- Purpose: hold the top edge of one curved solar panel against the top deck of a spinning probe.
- Panel: outside radius 699 mm, a quarter of the drum less a 0.6 mm seam. Its top edge is the height datum.
- Solar cells end 40 mm below that edge and must stay free. The 0.15 mm film under them ends 39.5 mm below it.
- Seven M4 button screws, heads 7.6 mm across, pass 7.5 mm below the edge, 11.25° apart and centred on the panel. The panel's own holes are 6.6 mm, since the deck may stand 1 mm off.
- Load: half of a 6 kg panel at 6 g, about 180 N over the seven screws.
- Outdoors in space, -20 to 50 °C; people handle the edge.
- Four a year.

A 7.6 mm screw head over a 6.6 mm hole would bear on a rim only 0.5 mm wide. The band therefore bridges the panel's large holes with its own 4.5 mm holes, and the panel can still shift to suit the deck.

It is 2 mm 5052-H32 sheet, laser-cut flat and rolled to an inside radius of 699 mm, so it lies on the panel without a gap. This alloy rolls without cracking, and four pieces need no die. At 180 N over seven screws, each takes about 26 N, which 2 mm sheet bears easily.

The band is 37 mm high and stops 3 mm above the cells. At 39 mm it would stop only 1 mm above them, which is too little: on a deck that stands 1 mm low, the band comes down with its screws, and would go over the film's edge and as far as the cells. With 1 mm of deck error and 0.25 mm of play in its holes, 1.75 mm stays free above the cells and 1.25 mm above the film. It spans the same arc as the panel, so the seams line up and one panel comes off alone. The long edges are broken by 0.3 mm for the hands that fit it, and so are the four upright edges at its two ends, which could cut those hands if they were left sharp.

The part in CadQuery (millimetres):

```python
"""Upper band. z is the drum's axis and counts from the drum's lower edge: the panel's top edge lies at z = 790."""

import math
import cadquery as cq

DRUM_R, DRUM_H = 700, 790
SEAM_GAP = 0.6
PANEL_R = DRUM_R - 1
BAND_T = 2
UPPER_BAND_H = 37  # clears the film and the cells on a deck that stands 1 mm low
RIM_SCREW_PITCH, RIM_SCREWS = 11.25, 7
TOP_T = 15
TOP_H = DRUM_H - TOP_T
EDGE_BREAK = 0.3  # on all the band's edges but those of its holes
CLEAR = {2.5: 2.9, 3: 3.4, 4: 4.5, 5: 5.5, 6: 6.6}  # clearance holes

RIM_TURNS = [RIM_SCREW_PITCH * (k - (RIM_SCREWS - 1) / 2) for k in range(RIM_SCREWS)]


def curved_sheet(r, t, z0, z1, arc):
    """A rolled sheet with the outside radius r, centred on +x."""
    return (
        cq.Workplane("XZ")
        .center(0, 0)
        .moveTo(r - t / 2, (z0 + z1) / 2)
        .rect(t, z1 - z0)
        .revolve(arc, (0, 0, 0), (0, 1, 0))
        .rotate((0, 0, 0), (0, 0, 1), -arc / 2)
    )


PANEL_ARC = 90 - math.degrees(SEAM_GAP / PANEL_R)


def rim_band(z0, z1, screws, edge):
    band = curved_sheet(PANEL_R + BAND_T, BAND_T, z0, z1, PANEL_ARC)
    if edge:
        band = band.edges("|Z").chamfer(edge)  # the upright edges at the two ends
        band = band.faces("|Z").edges().chamfer(edge)
    hole = cq.Workplane("YZ", origin=(PANEL_R - 3, 0, screws)).circle(CLEAR[4] / 2).extrude(8)
    for turn in RIM_TURNS:
        band = band.cut(hole.rotate((0, 0, 0), (0, 0, 1), turn))
    return band


def make_upper_band(edge=EDGE_BREAK):
    return rim_band(DRUM_H - UPPER_BAND_H, DRUM_H, TOP_H + TOP_T / 2, edge)


result = make_upper_band()
```
